- Stands loose on the bench and holds a stack of microplates while a bottomless magazine is lowered over it, to pick the stack up or leave it there.
- Datum: bench at z = 0, centre of the stack at (0, 0); mm.
- Plates: 127.76 x 85.48 outside. Underneath is a recess 120 x 78, 1.5 deep; the plate stands on the rim round it.
- The magazine stands on the bench round this part. It is 87 wide inside in y.
- Two hooks of the magazine, at the ends in x, have toes 123 apart with ledges at z = 6. They must swing freely under the lowest plate.
- Load: 24 N of plates, and the push of a hand.
- Wiped with 70% ethanol.
- One with each instrument, 200 a year.

The hooks' ledges are at z = 6, so the plates rest at 9.5 mm and the toes have 3.5 mm to move under them. The base is 110 mm long, which leaves 6.5 mm to each toe when the stack is centred on it, and 85.48 mm wide like the plate, 0.76 mm clear of the magazine at each side.

A raised field of 110 x 74 mm, 0.8 mm high, enters the recess under the lowest plate and keeps the stack from sliding off. Its 5 and 2 mm of play let a plate drop on without aim.

That play sets the base's length. The magazine follows the stack, which may lie 5 mm off centre in x and has 0.8 mm more in the magazine, 129.4 mm long inside. A toe can then come 5.8 mm nearer to the base's end, which leaves it 0.7 mm. With a base of 118 mm, the toe could meet the end by 3.3 mm, stay open and miss the lowest plate, so that the stack would tip or fall when the magazine is lifted.

The part is polyurethane, vacuum cast in a silicone mould and painted, since 200 a year does not warrant a hard mould. It is hollowed 6 mm deep from below, with walls 4 mm thick. The long walls stand right under the plate's rim, so the stack's weight goes straight down into the bench.

The part in FreeCAD (millimetres):

```python
"""Loading base."""

import FreeCAD as App
import Part
from FreeCAD import Vector

SKIN = 4
SBS = (127.76, 85.48, 14.35)


def block(x0, x1, y0, y1, z0, z1, r):
    """A box between two corners, with its upright edges rounded."""
    box = Part.makeBox(x1 - x0, y1 - y0, z1 - z0, Vector(x0, y0, z0))
    return box.makeFillet(r, [e for e in box.Edges if e.BoundBox.ZLength > 1])


# holds a stack above the hooks' toes, so that a magazine takes it up or leaves it there
base = block(-55, 55, -SBS[1] / 2, SBS[1] / 2, 0, 9.5, r=3)  # its ends clear the toes even when the stack is off centre
base = base.fuse(block(-55, 55, -37, 37, 0, 10.3, r=3)).removeSplitter()  # enters the SBS skirt
base = base.cut(block(SKIN - 55, 55 - SKIN, SKIN - SBS[1] / 2, SBS[1] / 2 - SKIN, 0, 6, r=2))

result = base.removeSplitter()
Part.show(result)
```
